- Outer half of a swing arm that carries a wheel at each end and a row of gears inside.
- Datum: pivot axle; x along the arm, z outward from the car's middle plane. The inner half meets it at z 49.9, and at z 54 on two screw posts at x 6.6, y ±9.4.
- Axles at x 0 and 52.8: 8.2 mm at z 54, tapering half a degree a side. Each wheel stands on a shoulder at z 63.5.
- Three 2 mm gear pins at x 13.2, 26.4 and 39.6, ending at z 56. Gears are 14.4 mm across and fill z 50 to 54.
- The wheels' rollers sweep past at z 58.2, down to 11.4 mm from each axle.
- A hard landing puts 34 N on a wheel at z 79.5.
- Floor dust; 400,000 a year.

The landing load hangs well outside the arm, so I want the axle's bearing as close behind the wheel as it can go. The rollers keep the arm's face back at z 57, but near the axle there is room. There a 10.8 mm nose runs out to z 63, half a millimetre short of the wheel's shoulder. It shortens the overhang from 22.5 to 16.5 mm and makes the bearing 8.8 mm long. A cone braces its root.

The case is one ABS moulding with 1.5 mm walls and round ends, 27.5 mm wide, and draws straight along z. Bores taper with the axles. Short bosses hold the gear pins and stop 0.2 mm above the gears.

Four screws close the arm. Two enter from the inner side, so the case has only blind pilots for them. The two beside the pivot enter from outside, with their heads sunk where the wheel hides them.

The part in build123d (millimetres):

```python
"""Arm case."""

import math
from build123d import *

DRAFT, LEAST_DRAFT = 1, 0.6
THIN = 1.5  # arms and trim
PLAY = 0.2  # running fits; all bearings are plain, and greased in the gearbox and arms
BEARING_PLAY = 0.15  # axles and arm journals
SMALL_PILOT, SMALL_CLEAR = 1.6, 2.3  # 2 mm tapping screws
ARM_GEAR = (0.6, 22, 0)


def apart(a, b):
    return a[0] * (a[1] + b[1]) / 2


ARM_STEP = apart(ARM_GEAR, ARM_GEAR)
ARM_LENGTH = 4 * ARM_STEP
PIN_D = 2
ARM_SPLIT = 49.9
ARM_OUT = 57
ARM_WIDTH = 27.5
ARM_ROW = (50, 54)
ARM_PIN = (48, 56)
ARM_SCREWS = [(26.4, -10.2), (45, 10)]
ROOT_SCREWS, ROOT_SCREW_SEAT = [(ARM_STEP / 2, side * 9.4) for side in (-1, 1)], 55.3  # from outboard, behind the pivot wheel
AXLE_D = 8.2
NOSE_D = 10.8
NOSE_END = 63


def outline(corners):
    """A flat face through corners; one with a third number is rounded to that radius."""
    face = Face(Wire.make_polygon([(x, y) for x, y, *_ in corners]))
    for x, y, *radius in corners:
        if radius:
            face = face.fillet_2d(radius[0], [face.vertices().sort_by_distance((x, y, 0))[0]])
    return face if face.normal_at().Z > 0 else -face


def pad(face, z0, z1, draft=DRAFT):
    """The face extruded from z0 to z1, narrowing by the draft on its way."""
    face, way = face if face.normal_at().Z > 0 else -face, (0, 0, abs(z1 - z0))
    solid = Solid.extrude_taper(face, way, draft) if draft else Solid.extrude(face, way)
    return Pos(0, 0, z0) * (solid if (solid.center().Z > 0) == (z1 > z0) else solid.mirror(Plane.XY))


def post(d, z0, z1, at=(0, 0), draft=DRAFT):
    """A round boss or core pin, d across at z0, narrowing by the draft toward z1."""
    plane, high = Plane((*at, z0), x_dir=(1, 0, 0), z_dir=(0, 0, z1 - z0)), abs(z1 - z0)
    return Solid.make_cone(d / 2, d / 2 - high * math.tan(math.radians(draft)), high, plane) if draft else Solid.make_cylinder(d / 2, high, plane)


def hole(d, z0, z1, at=(0, 0)):
    return post(d, z0, z1, at, 0)


def led_hole(d, z0, z1, at=(0, 0), lead=0.3, draft=0):
    """A hole from its mouth at z0, with a lead-in chamfer; it is d across at z1, and widens by the draft toward the mouth."""
    way, r = math.copysign(lead, z1 - z0), d / 2 + abs(z1 - z0) * math.tan(math.radians(draft))
    return turned([(0, z0), (r + lead, z0), (r, z0 + way), (d / 2, z1), (0, z1)], at)


def turned(profile, at=(0, 0)):
    """A profile of (radius, z) corners revolved about z."""
    return Pos(*at) * Solid.revolve(Plane.XZ * outline(profile), 360, Axis.Z)


ARM_PINS, ARM_AXLES = [(k * ARM_STEP, 0) for k in (1, 2, 3)], [(0, 0), (ARM_LENGTH, 0)]


def narrowed(d, length):
    """What is left of a journal's diameter after that length of half a degree of draft."""
    return d - 2 * length * math.tan(math.radians(0.5))


def arm_block(z0, z1, wall=0):
    """One half of the arm from its seam at z0 to its face at z1; with wall, the room inside it."""
    r = ARM_WIDTH / 2 - wall
    face = Face(Wire([Edge.make_three_point_arc((0, r), (-r, 0), (0, -r)), Edge.make_line((0, -r), (ARM_LENGTH, -r)),
                      Edge.make_three_point_arc((ARM_LENGTH, -r), (ARM_LENGTH + r, 0), (ARM_LENGTH, r)), Edge.make_line((ARM_LENGTH, r), (0, r))]))
    block = pad(face, z0, z1 - math.copysign(wall, z1 - z0))
    return block.fillet(2.2 - wall, block.edges().group_by(Axis.Z)[-(z1 > z0)])


floor, boss = ARM_OUT - THIN, ARM_ROW[1] + PLAY
r, bore = NOSE_D / 2, narrowed(AXLE_D, NOSE_END - ARM_ROW[1]) + BEARING_PLAY
nose = [(0, boss), (r + 0.1, boss), (r + 0.1, ARM_OUT - 0.5), (r + 1.2, ARM_OUT - 0.5), (r + 1.2, ARM_OUT), (r, ARM_OUT + 1.2), (r - 0.1, NOSE_END), (0, NOSE_END)]
with BuildPart() as case:
    add(arm_block(ARM_SPLIT, ARM_OUT))
    add(arm_block(ARM_SPLIT, ARM_OUT, THIN), mode=Mode.SUBTRACT)
    add([post(4.6, floor, boss, at) for at in ARM_PINS] + [turned(nose, at) for at in ARM_AXLES])
    add([post(4.6, floor + 0.5, ARM_SPLIT, at) for at in ARM_SCREWS] + [post(6.2, floor + 0.5, ARM_ROW[1], at) for at in ROOT_SCREWS])
    add([led_hole(PIN_D + 0.05, boss, ARM_PIN[1], at) for at in ARM_PINS] + [led_hole(bore, boss, NOSE_END, at, draft=LEAST_DRAFT) for at in ARM_AXLES], mode=Mode.SUBTRACT)
    add([hole(SMALL_PILOT, ARM_SPLIT, floor, at) for at in ARM_SCREWS], mode=Mode.SUBTRACT)
    add([hole(SMALL_CLEAR, ARM_ROW[1], ARM_OUT, at) for at in ROOT_SCREWS] + [hole(4, ROOT_SCREW_SEAT, ARM_OUT, at) for at in ROOT_SCREWS], mode=Mode.SUBTRACT)

result = case.part
```
